- 400 a year, two per cabinet.
- Holds one rear corner of a sheet guard that closes the space over a cabinet's top drawer.
- Datum: top of the rear post, at its inner face. The post's rear flange is 1.5 mm steel, faces backwards, and is flat from 3 to 54 mm outboard of that face.
- The guard's upright rear flange ends 5 mm inboard of the post. It lies against the back of this part, and an M4 screw enters from behind, 15 mm inboard and 23.6 mm below the datum.
- There is no room for a loose nut or a spanner in front.
- Load: a hand's 250 N up or down on the guard, all of it at this screw when the hand is at this corner. A pull to the front presses the guard's flange on this part, until the guard's front wall meets the roof's after about 3.5 mm.

The guard stops short of the post, so something has to bridge to a screw 15 mm inboard. A flat lug of 50 × 20 mm does that without a fold. It leaves about 21 mm of overlap on the post's flat flange for spot welds.

The screw needs a captive thread, so the lug has a 5.4 mm hole for a pressed-in M4 nut, set 14 mm off the lug's middle. The nut's body stands to the front, and the back stays flat for the guard.

From screw to flange the lever is 18 mm: 250 × 18 = 4,500 N mm on a section of 1.9 × 20² / 6 = 127 mm³, or 36 MPa. DC01 may yield from 140 MPa. A pull to the front bends the lug across its thickness, where the section is only 20 × 1.9² / 6 = 12 mm³: above 140 × 12 / 18 = 93 N at the screw it can stay bent. The roof ends that after about 3.5 mm, and the guard stays on. The lug is cut by laser from 1.9 mm DC01, with 2 mm corner radii, and coated with the carcass while its nut is masked.

CAD program (build123d, mm):

```python
"""Guard lug. Origin: middle of the front face, which is welded to the post; 1 mm inboard of the brief's datum and 23.6 mm below it.
x points outboard and z backward: the end with the nut reaches inboard along -x, and the nut's body stands to the front."""

from build123d import *

FRAME = 1.9
CLINCH = {3: (4.2, 6.3, 1.5), 4: (5.4, 7.9, 2), 5: (6.4, 8.7, 2), 6: (8.7, 11, 4)}  # hole, body and height of the self-clinching nuts
LUG = (50, 20)
LUG_X = 320
LUG_SCREW_X = 306

with BuildPart() as lug:
    with BuildSketch():
        RectangleRounded(*LUG, 2)
        with Locations((LUG_SCREW_X - LUG_X, 0)):
            Circle(CLINCH[4][0] / 2, mode=Mode.SUBTRACT)
    extrude(amount=FRAME)

result = lug.part
```
